- Frames a robot vacuum's suction mouth and keeps its roller in. Opened by hand, without tools; 100,000 a year.
- Datum: roller axis, 19 mm above the floor; x from the robot's centreline.
- Roller: 40 mm across, x -64.5 to 69.5. A groove round its middle, x 0.7 to 4.3 and down to a radius of 10.4, leaves room for a bar across the mouth. Its left bearing block rests on the guard at height 13.
- Chassis recess, height 10 to 13: x -73.4 to 77.9, from 26.9 ahead to 33.9 behind. From 16.4 ahead rearward it reaches x 88.8. At x -38 and 44 a notch 16.5 wide extends it to 33.5 ahead.
- A gearcase of radius 12.6 hangs round the axis at x 73.5 to 86.6.
- Chassis ledges face up at height 17.7, 28.5 ahead, at x -38 and 44. Behind them it is free to height 30. The recess's rear edge can be hooked.
- A soft lip, moulded on later, forms the mouth's rear edge.
- It must ride over 15 mm sills both ways.

This is a moulded ABS plate, 3 mm thick and flush with the belly, with a mouth of 141 × 29.7 mm. ABS is tough enough for sills and springy enough for latches.

**Sills.** Side rails reach down to 7 mm and rise at 30° ahead, so they lift the robot. Behind, they rise at about 60°, so backing over a sill is to be tested. Under the gearcase a bulge with a 1.5 mm wall comes down to 4.5 mm and is ramped on both sides. No hard bar crosses behind the mouth; that edge is left to the soft lip, which a slot and three holes anchor. 

**Opening.** Two tongues hook behind the recess's rear edge, and the front swings up onto two latches. A plain tongue in a 3 mm plate would be short and stiff, so each latch is a U that rises 16 mm into the robot. Its barb holds by 0.9 mm. I estimate 5 N at each thumb tab, to be tested.

CAD program (build123d, mm):

```python
"""Guard. Nothing hard hangs across it behind the opening: the soft scraper is the rear edge.
The origin is on the floor under the robot's centre, 35.5 behind the roller's axis; ahead is -y."""

from math import cos, radians, sin, sqrt, tan
from build123d import *

RIGHT, LEFT = 1, -1
SIDES = (RIGHT, LEFT)


def polar(length, angle, start=(0, 0)):
    return start[0] + length * cos(radians(angle)), start[1] + length * sin(radians(angle))


def both(*points):
    """Each point on the right side, then its twin on the left."""
    return [(side * x, y) for x, y in points for side in SIDES]


DRAFT = 1
SHUT_DRAFT = 3  # of edges along which the mould's halves shut on each other
WALL = 3
CASE_WALL = 1.6
SEAM = 0.4  # gap round doors and covers
BELLY = 10  # ground clearance
FLOOR = BELLY + WALL
SILL_RAMP = 30
PINION = 12
ROLLER_STAGE = (0.8, 24)  # 2 to 1, after a belt of 3 to 1


def centres(stage):
    return stage[0] * (PINION + stage[1]) / 2


ROLLER_X = 2.5
ROLLER_Y = -35.5
ROLLER_Z = 19
BRISTLE_D = 40  # when free; a hard floor presses the bristles back by 1
MOUTH = (-68, 73, -52.2, -22.5)  # suction opening, 141 x 29.7
GUARD = [(-73, -62, 2), (77.5, -62, 2), (77.5, -51.5), (88.4, -51.5, 1.5), (88.4, -2, 2), (-73, -2, 2)]
FRAME_Z, LATCHES, LATCH_W, NOTCH_W, LATCH_Y, LATCH_LEDGE = 7, (-38, 44), 13, 16.5, -58.2, 17.7
LATCH_TOP, LATCH_T, LATCH_GAP, LATCH_LEAN, TONGUE_X = 29, 1.5, 2.3, 0.7, 45  # 5 N at each tab
LATCH_FRONT = LATCH_Y - 2 * LATCH_T - LATCH_GAP
LATCH_BEVEL = 1.2  # behind each thumb tab, so that it swings until its barb is clear of the ledge
RAIL_W, SCRAPER_REAR = 2.6, -11
STUDS = [(ROLLER_X + 54.5 * k, -7.5) for k in (-1, 0, 1)]
TRAY_END = 73.5
BELT_CENTRES = 26.5
IDLER = polar(centres(ROLLER_STAGE), 82)  # from the roller's axis: rearward and up
ROLLER_MOTOR = polar(BELT_CENTRES, 124, IDLER)
DRIVE_DEPTH = 11.5


def poly(*corners):
    """A sketch through (x, y) or (x, y, corner radius)."""
    face = Face(Wire.make_polygon([c[:2] for c in corners]))
    for x, y, *radius in corners:
        if radius and radius[0]:
            face = face.fillet_2d(radius[0], [face.vertices().sort_by_distance((x, y, 0))[0]])
    return face if face.normal_at().Z > 0 else -face


def rect(x0, x1, y0, y1, r=0):
    return poly((x0, y0, r), (x1, y0, r), (x1, y1, r), (x0, y1, r))


def tile(width, length, r=0, at=(0, 0)):
    return rect(at[0] - width / 2, at[0] + width / 2, at[1] - length / 2, at[1] + length / 2, r)


def disc(d, at=(0, 0)):
    return Face(Wire.make_circle(d / 2, Plane(origin=(*at, 0))))


def discs(d, points):
    return [disc(d, p) for p in points]


def prisms(sketches, start, end, angle=DRAFT, plane=Plane.XY):
    """Sketches extruded from start to end, narrowing by the draft angle (widening, if it is negative)."""
    solids, way = [], 1 if end > start else -1
    for sketch in sketches if isinstance(sketches, list) else [sketches]:
        for face in sketch.faces():
            solid = Solid.extrude(Pos(0, 0, start) * face, (0, 0, end - start))
            if angle:
                walls = [f for f in solid.faces() if abs(f.normal_at().Z) < 0.5]
                solid = solid.draft(walls, Plane(origin=(0, 0, start), z_dir=(0, 0, way)), angle)
            solids.append(plane.location * solid)
    return solids


def prism(sketch, start, end, angle=DRAFT, plane=Plane.XY):
    return prisms(sketch, start, end, angle, plane)[0]


def pad(sketches, start, end, angle=DRAFT, plane=Plane.XY):
    add(prisms(sketches, start, end, angle, plane))


def pocket(sketches, start, end, angle=DRAFT, plane=Plane.XY):
    add(prisms(sketches, start, end, angle, plane), mode=Mode.SUBTRACT)


def holes(d, points, start, end, plane=Plane.XY):
    pocket(discs(d, points), start, end, 0, plane)


SIDEWAYS = Plane.YZ  # sketches in (y, z), extruded along x
ROLLER_AXIS = (ROLLER_Y, ROLLER_Z)
DRIVE_RINGS = [(0, 0, 12.6), (*IDLER, 16.6), (*ROLLER_MOTOR, 12.2)]
THROAT_R = BRISTLE_D / 2 + 0.3  # the roller's room in the guard
SCRAPER_ROOT = ROLLER_Y + sqrt(THROAT_R**2 - (ROLLER_Z - BELLY) ** 2)


def latch_plan(x):
    return rect(x - LATCH_W / 2, x + LATCH_W / 2, LATCH_Y - 12, LATCH_Y + 2)


def barb_plan(x):
    return rect(x - 2.8, x + 2.8, LATCH_FRONT - 1.9, LATCH_FRONT + LATCH_T)


def scraper_y(z):
    """The scraper's upper face, up which the roller throws the dirt."""
    return MOUTH[3] + (SCRAPER_ROOT - MOUTH[3]) * z / BELLY


def skid_side():
    """Side rails and front edge, seen from the side: they carry the guard over a sill, forward and backward."""
    ramp = (BELLY - FRAME_Z) / tan(radians(SILL_RAMP))
    return poly((MOUTH[2] - 0.4 - ramp, BELLY), (MOUTH[2] - 0.4, FRAME_Z), (scraper_y(FRAME_Z), FRAME_Z), (SCRAPER_ROOT, BELLY))


x0, x1, y0, y1 = MOUTH
free_leg, bulge = LATCH_FRONT + LATCH_T, DRIVE_RINGS[0][2] + 1.9
with BuildPart() as guard:
    pad(poly(*GUARD), FLOOR, BELLY, 0)
    pad(skid_side(), x0 - RAIL_W, x1 + RAIL_W, 0, SIDEWAYS)
    pad(rect(x0 - RAIL_W, x1 + RAIL_W, SCRAPER_REAR, GUARD[-1][1] - 0.2), BELLY, BELLY - 0.3, 30)
    # bulge under the drive gear, ramped at both sides
    keel = ROLLER_Z - bulge / cos(radians(SILL_RAMP))
    half = (BELLY - keel) / tan(radians(SILL_RAMP))
    add(prism(poly((ROLLER_Y - half, BELLY), (ROLLER_Y, keel, bulge), (ROLLER_Y + half, BELLY)), x1, 90, 0, SIDEWAYS) & prism(rect(x1 + 0.1, GUARD[3][0] - 0.1, -70, 0), BELLY, 0))
    add(prism(disc(2 * DRIVE_RINGS[0][2] + 0.8, ROLLER_AXIS), 70, 89, 0, SIDEWAYS) & prism(rect(x1 - 1, TRAY_END + DRIVE_DEPTH + CASE_WALL + 0.4, -55, -15), FLOOR, 0), mode=Mode.SUBTRACT)
    # suction opening and its centre bar
    add(prism(disc(2 * THROAT_R, ROLLER_AXIS), -80, 80, 0, SIDEWAYS) & prism(rect(x0 - 0.1, x1 + 0.1, -60, -10), FLOOR, 0), mode=Mode.SUBTRACT)
    pocket(rect(*MOUTH), 0, FLOOR, 0)
    pocket(rect(x0, x1, y1, SCRAPER_ROOT), 0, BELLY, 0)
    bar = poly((y0 - 0.3, FRAME_Z), (scraper_y(FRAME_Z), FRAME_Z), (SCRAPER_ROOT, BELLY), (SCRAPER_ROOT + 1, BELLY), (SCRAPER_ROOT + 1, BELLY + 2), (y1 - 1, FRAME_Z + 1.3), (y0 - 2, FRAME_Z + 1.3))
    pad(bar, ROLLER_X - 1, ROLLER_X + 1, 0, SIDEWAYS)
    # slot and holes that key the scraper
    pocket(rect(x0 - 1, x1 + 1, SCRAPER_REAR - 1.6, SCRAPER_REAR), BELLY, FLOOR, 0)
    holes(3, STUDS, BELLY - 0.3, FLOOR)
    pad([tile(12, 4.5, 1, p) for p in both((TONGUE_X, -1.2))], FLOOR, FLOOR + 1.8, 0)  # tongues that hook behind the chassis
    pad([tile(12, 2, 0, p) for p in both((TONGUE_X, GUARD[-1][1] + SEAM - 1.1))], BELLY + 1.5, FLOOR, 0)  # take up the seam, so that the latches keep their hold
    # two U-shaped spring latches; their free legs lean back, so that the crowns swing in past the ledge
    pocket([rect(x - NOTCH_W / 2, x + NOTCH_W / 2, -64, LATCH_Y - LATCH_T) for x in LATCHES], BELLY, FLOOR, 0)
    spring = poly((LATCH_Y, FLOOR), (LATCH_Y - 0.2, LATCH_TOP, 2), (LATCH_FRONT + LATCH_LEAN, LATCH_TOP, 2), (LATCH_FRONT, FLOOR), (free_leg, FLOOR),
                  (free_leg + LATCH_LEAN - 0.1, LATCH_TOP - LATCH_T, 0.6), (LATCH_Y - LATCH_T - 0.2, LATCH_TOP - LATCH_T, 0.6), (LATCH_Y - LATCH_T, FLOOR))
    catch = LATCH_LEDGE + 0.2
    barb = poly((LATCH_FRONT + 0.8, FLOOR), (LATCH_FRONT, FLOOR), (LATCH_FRONT - 0.05, catch), (LATCH_FRONT - 1.4, catch), (LATCH_FRONT - 1.4, catch + 0.6), (LATCH_FRONT + 0.8, catch + 5.3))
    bevel = poly((LATCH_Y - LATCH_T, FLOOR), (LATCH_Y - LATCH_T, BELLY), (LATCH_Y - LATCH_T + LATCH_BEVEL, BELLY))
    for x in LATCHES:
        pocket(bevel, x - NOTCH_W / 2, x + NOTCH_W / 2, 0, SIDEWAYS)
        add(prism(spring, x - LATCH_W, x + LATCH_W, 0, SIDEWAYS) & prism(latch_plan(x), FLOOR, LATCH_TOP + 1, SHUT_DRAFT))
        pad(rect(x - LATCH_W / 2, x + LATCH_W / 2, LATCH_FRONT - 3.2, free_leg) - rect(x - 3, x + 3, LATCH_FRONT - 1.9, LATCH_FRONT), BELLY, FLOOR, 0)
        add(prism(barb, x - LATCH_W, x + LATCH_W, 0, SIDEWAYS) & prism(barb_plan(x), FLOOR, LATCH_TOP, SHUT_DRAFT))

result = guard.part
```
